This arm trails behind a floor robot and carries the squeegee, which must come off by hand. Measure from the swing axis, backwards and to each side. The arm hangs under a carrier on a shoulder screw with an M8 end, and swings 20° each way. An 8 mm stop pin, fixed in the carrier 62 behind the axis, must limit it. The squeegee clings from below with four 20 mm magnets, at ±62, 138 and 183 behind. Two 90° cones on it, 12 wide and 3.5 high, locate it at ±36, 144 behind. They bear up to 350 N of even drag, and must ride out when one tip snags. Two small castors with M6 studs stand at ±56, 106 behind. A 40 mm hose cuff rises through the arm's plane 188 behind. Everything is wet. One per robot, 1,000 a year.

The magnets need a ferritic steel and the water a stainless one, so the arm is 430 plate. I take it 5 mm thick and flat: a laser cuts the whole outline, and nothing is folded.

The cones' seats are countersunk at 90° from below, 11.6 mm wide over a 5.5 mm hole. They are about 3 mm deep, so the plate holds the full seat. Under even drag the cones bear on these slopes. A snagged tip makes them climb out, and the squeegee drops free.

An arc slot 8.2 mm wide, at 62 mm radius, takes the stop pin, and its ends set the 20°. The M8 and M6 threads are tapped straight into the plate.

The arm starts narrow under the carrier and widens to 156 mm, so that each magnet lies fully on steel. A notch 52 mm wide, open to the rear, leaves 6 mm on each side of the hose cuff.

The part in CadQuery (millimetres):

```python
"""Squeegee arm. Swings under the carrier; the stop pin in its slot is a shoulder screw too, and the pin's head, under the plate, carries the arm when that is pressed down.
The swing axis is at y = -10 and +y points backwards, so each y here is 10 less than the distance behind the axis. z is the height above the floor with the squeegee raised."""

import math
import cadquery as cq

SWING_Y, SWING, SWING_STOP_R = -10, 20, 62
ARM_Z, ARM_T = 74, 5
WIPER_WHEEL_AT = (56, 96)
STOP_D = 8


def both_sides(half):
    return [*half, *[(-c[0], *c[1:]) for c in reversed(half) if c[0]]]


def pad(corners, start, end):
    """Extrudes an outline through corners (x, y, radius) from start to end along z."""
    body = (
        cq.Workplane("XY", origin=(0, 0, start))
        .polyline([(x, y) for x, y, r in corners])
        .close()
        .extrude(end - start)
    )
    for x, y, r in corners:
        corner = cq.selectors.NearestToPointSelector((x, y, (start + end) / 2))
        body = body.edges("|Z").edges(corner).fillet(r)
    return body


PEG_D = 12
PEG_GAP = 0.3
WIPER_PEG_AT = (36, 134)
PEG_SEAT = (5.5, PEG_D - 2 * PEG_GAP + 0.2)  # the hole, and its countersink


def arc_slot(radius, start, sweep, depth, origin, width=STOP_D + 0.2):
    """An arc for a stop pin, which meets its ends."""

    def at(r, a):
        return r * math.cos(math.radians(a)), r * math.sin(math.radians(a))

    def tip(a, way):
        (x, y), (dx, dy) = at(radius, a), at(w, a + way)
        return x + dx, y + dy

    end, w = start + sweep, width / 2
    return (
        cq.Workplane("XY", origin=origin)
        .moveTo(*at(radius + w, start))
        .threePointArc(at(radius + w, start + sweep / 2), at(radius + w, end))
        .threePointArc(tip(end, 90), at(radius - w, end))
        .threePointArc(at(radius - w, start + sweep / 2), at(radius - w, start))
        .threePointArc(tip(start, -90), at(radius + w, start))
        .close()
        .extrude(depth)
    )


top = ARM_Z + ARM_T
arm = pad(
    both_sides([(19, -28, 16), (45, 60, 30), (69, 88, 20), (78, 113, 20), (78, 187, 8), (26, 187, 8), (26, 150, 14)]),
    ARM_Z,
    top,
)
arm = arm.cut(pad(both_sides([(20, 76, 8), (40, 114, 6)]), ARM_Z, top))
arm = arm.faces(">Z").workplane(origin=(0, SWING_Y, top)).hole(8)
arm = (
    arm.faces(">Z")
    .workplane(origin=(0, WIPER_WHEEL_AT[1], top))
    .pushPoints([(-WIPER_WHEEL_AT[0], 0), (WIPER_WHEEL_AT[0], 0)])
    .hole(6)
)
arm = (
    arm.faces("<Z")
    .workplane(origin=(0, WIPER_PEG_AT[1], ARM_Z))
    .pushPoints([(-WIPER_PEG_AT[0], 0), (WIPER_PEG_AT[0], 0)])
    .cskHole(*PEG_SEAT, 90)
)
arm = arm.cut(arc_slot(SWING_STOP_R, 90 - SWING, 2 * SWING, ARM_T, (0, SWING_Y, ARM_Z)))

result = arm
```
